- Cabinet floor for two sliding water cans (320 N full) and a sink's plant. Two doors shut against its front edge.
- Datum: cabinet centre; x right, y back.
- Supports: side rails outside x ±424.6; back rail y 252.6–278; crossbar x ±12.7; front ledges from y −252.6 to −227.6.
- Limits: side panels x ±434.3; posts outside x ±424.6, y ±252.6; shut doors y −252.6, meeting at x 0; back panel y 278.
- 4.2 mm screws from above:
  - pump x −353, −257; y 176, 226
  - accumulator x −217, −157; y 183
  - heater x −24, 124; y 97, 245
  - can guides x −397, −173, −60, 224; y −151, −31
  - rear guides x −345, −225, 22, 142; y 69
- Loose 120 mm drip pot at 210, 171.
- Spills, 15 K swings. 500 yearly.

The sheet must stay flat, shrug off spills and hold screws, so it is 12.7 mm HDPE, cut on a CNC router with every feature worked from above.

It is 865.6 mm wide and lies 8.2 mm on each side rail. The 1.5 mm left to each panel covers its growth: 433 x 15 x 0.00015 = 1.0 mm. The front edge keeps 3 mm clear of doors and posts, except for about 118 mm in the middle, which reaches the doors and stops both.

Four screws hold it, two in the crossbar and two in the back rail. Their heads sink into 4 mm counterbores, so the cans slide over them. The 22 equipment screws get 3.3 mm pilots.

The drip pot stands in a round seat, 121 mm wide and 5 deep, so it can't wander but lifts out.

CAD program (OpenSCAD, mm):

```openscad
// Floor.

$fn = 96;

BAR = 25.4;
CLEAR = 5.5;
HALF = BAR / 2;
PILOT_42 = 3.3;
WIDTH = 900;
DEPTH = 556;
POST_X = WIDTH / 2 - HALF;
POST_Y = DEPTH / 2 - HALF;
IN_X = WIDTH / 2 - BAR;
IN_Y = DEPTH / 2 - BAR;
BACK = DEPTH / 2;
SIDES = [-1, 1];
CORNERS = [[-1, -1], [1, -1], [1, 1], [-1, 1]];
THICK = 12.7;
PANEL_T = 6;
PANEL_PLAY = 1.5; // gap to each side panel, for tolerances and 15 K of warming
FLOOR_SCREWS = [[0, -200], [0, 20], [-305, POST_Y], [305, POST_Y]];
FLOOR_SINK = 4;
FLOOR_GAP = 3; // the floor keeps clear of posts and doors, but for the stop in the middle
STOP_W = 120;
FAUCET_Y = 121;
TANK_L = 300;
FRESH_W = 200;
WASTE_W = 260;
NECK_INSET = 48;
TANK_Y = -91;
FRESH_X = -285;
WASTE_X = WASTE_W / 2 - NECK_INSET;
GUIDE_W = 20;
GUIDE_PITCH = 120;
GUIDE_PLAY = 2;
// x, y and angle of each guide
GUIDES = [
    for (tank = [[FRESH_X, FRESH_W], [WASTE_X, WASTE_W]]) each [
        for (s = SIDES) [tank[0] + s * (tank[1] / 2 + GUIDE_PLAY + GUIDE_W / 2), TANK_Y, 90],
        [tank[0], TANK_Y + TANK_L / 2 + GUIDE_W / 2, 0]
    ]
];
GUIDE_SCREWS = [
    for (g = GUIDES, s = SIDES)
        [g[0], g[1]] + s * GUIDE_PITCH / 2 * [cos(g[2]), sin(g[2])]
];
HEATER_X = 50;
HEATER_D = 180;
HEATER_PORTS = 100;
PLANT_Y = FAUCET_Y + HEATER_PORTS / 2;
PUMP_X = -305;
PUMP_PORT = 56;
VESSEL_PORT = 62;
VESSEL_X = PUMP_X + PUMP_PORT + VESSEL_PORT;
PUMP_FEET = [for (c = CORNERS) [c[0] * 48, 30 + c[1] * 25]];
VESSEL_FEET = [for (s = SIDES) [s * 30, 62]];
HEATER_FEET = [for (c = CORNERS) c * 74];
POT_D = 120;
POT_SINK = 5;
POT_AT = [HEATER_X + HEATER_D / 2 + 10 + POT_D / 2, PLANT_Y];
POT_SEAT = POT_D + 1;

FILLET = 6;
eps = 0.01;

wide = POST_X - PANEL_T / 2 - PANEL_PLAY;
narrow = IN_X - FLOOR_GAP;
notch = IN_Y - FLOOR_GAP;
half = [
    [STOP_W / 2, -IN_Y], [STOP_W / 2 + 10, -notch], [wide, -notch],
    [wide, notch], [narrow, notch], [narrow, BACK - 1]
];
outline = concat(half, [for (i = [len(half) - 1 : -1 : 0]) [-half[i][0], half[i][1]]]);
pilots = [
    for (part = [
        [[PUMP_X, PLANT_Y], PUMP_FEET],
        [[VESSEL_X, FAUCET_Y], VESSEL_FEET],
        [[HEATER_X, PLANT_Y], HEATER_FEET],
        [[0, 0], GUIDE_SCREWS]
    ])
        for (foot = part[1]) part[0] + foot
];

function unit(v) = v / norm(v);

// arc of radius r that rounds corner p between its neighbours a and b
function fillet(a, p, b, r) =
    let (
        u = unit(a - p),
        v = unit(b - p),
        h = acos(u * v) / 2,
        c = p + unit(u + v) * r / sin(h),
        start = p + u * r / tan(h) - c,
        from = atan2(start[1], start[0]),
        turn = (cross(-u, v) > 0 ? 1 : -1) * (180 - 2 * h),
        steps = ceil(abs(turn) * $fn / 360)
    )
    [for (i = [0 : steps]) c + r * [cos(from + turn * i / steps), sin(from + turn * i / steps)]];

module plate() {
    n = len(outline);
    linear_extrude(THICK)
        polygon([
            for (i = [0 : n - 1])
                let (p = outline[i])
                each abs(p[0]) < wide - 1 && p[1] < IN_Y
                    ? fillet(outline[(i + n - 1) % n], p, outline[(i + 1) % n], FILLET)
                    : [p]
        ]);
}

difference() {
    plate();

    for (p = pilots)
        translate([p[0], p[1], -eps])
            cylinder(d = PILOT_42, h = THICK + 2 * eps);

    for (p = FLOOR_SCREWS)
        translate([p[0], p[1], 0]) {
            translate([0, 0, -eps])
                cylinder(d = CLEAR, h = THICK + 2 * eps);
            translate([0, 0, THICK - FLOOR_SINK])
                cylinder(d = 10, h = FLOOR_SINK + eps);
        }

    translate([POT_AT[0], POT_AT[1], THICK - POT_SINK])
        cylinder(d = POT_SEAT, h = POT_SINK + eps, $fn = 192);
}
```
